A stylus lever in a roughness probe rocks under two fixed coils, and the change in their air gaps is the signal. Design the magnetic piece that the lever carries under each coil.

- The lever is aluminium, 1.2 mm square. Its top face is the datum. The pieces sit on it, centred 11 mm either side of the pivot; the stylus is 42.7 mm from the pivot.
- Each coil lies in a ferrite pot core whose pole face is 1.2 mm above the datum. The centre pole is 1.8 mm across; the outer ring runs from 4 to 5.8 mm diameter.
- Both air gaps are 0.2 mm at rest.
- The coils are driven at 20 kHz.
- The stylus moves ±80 µm while measuring. In an overload the piece may touch the core.
- The surrounding tube leaves 7 mm across at the datum.
- Two per probe, 3,000 a year.

This piece closes the magnetic path between the core's centre pole and its ring. At 20 kHz a solid steel piece would lose signal to eddy currents, so it is manganese-zinc ferrite, which barely conducts. Ferrite is pressed and fired, and a plain disc suits that: it has no undercuts and needs no turning to a set angle when it is bonded on.

The diameter is 5.8 mm, the same as the core. A smaller disc would uncover part of the ring, and a larger one would add moving mass without covering more pole.

The thickness is 1.2 - 0.2 = 1.0 mm. That is enough for the flux: where it spreads out from the centre pole it crosses π x 1.8 x 1.0 = 5.7 mm², against 2.5 mm² in the pole itself.

At the limits of measurement the gap changes by only 80 x 11 / 42.7 = 21 µm. Firing shrinks and warps ferrite, so both faces are ground afterwards.

The model, in build123d:

```python
"""Armature."""

from build123d import *

TRUNK_Z = 5.4
CORE_SEAT = 1.9
LEVER = 1.2
LEVER_Z = 2.9
CORE_D = 5.8
CORE_H = 2.6
AIR_GAP = 0.2
LEVER_TOP, CORE_Z = LEVER_Z + LEVER / 2, TRUNK_Z + CORE_SEAT - CORE_H
ARMATURE_T = CORE_Z - AIR_GAP - LEVER_TOP
UP = (Align.CENTER, Align.CENTER, Align.MIN)

with BuildPart() as armature:
    Cylinder(CORE_D / 2, ARMATURE_T, align=UP)

result = armature.part
```
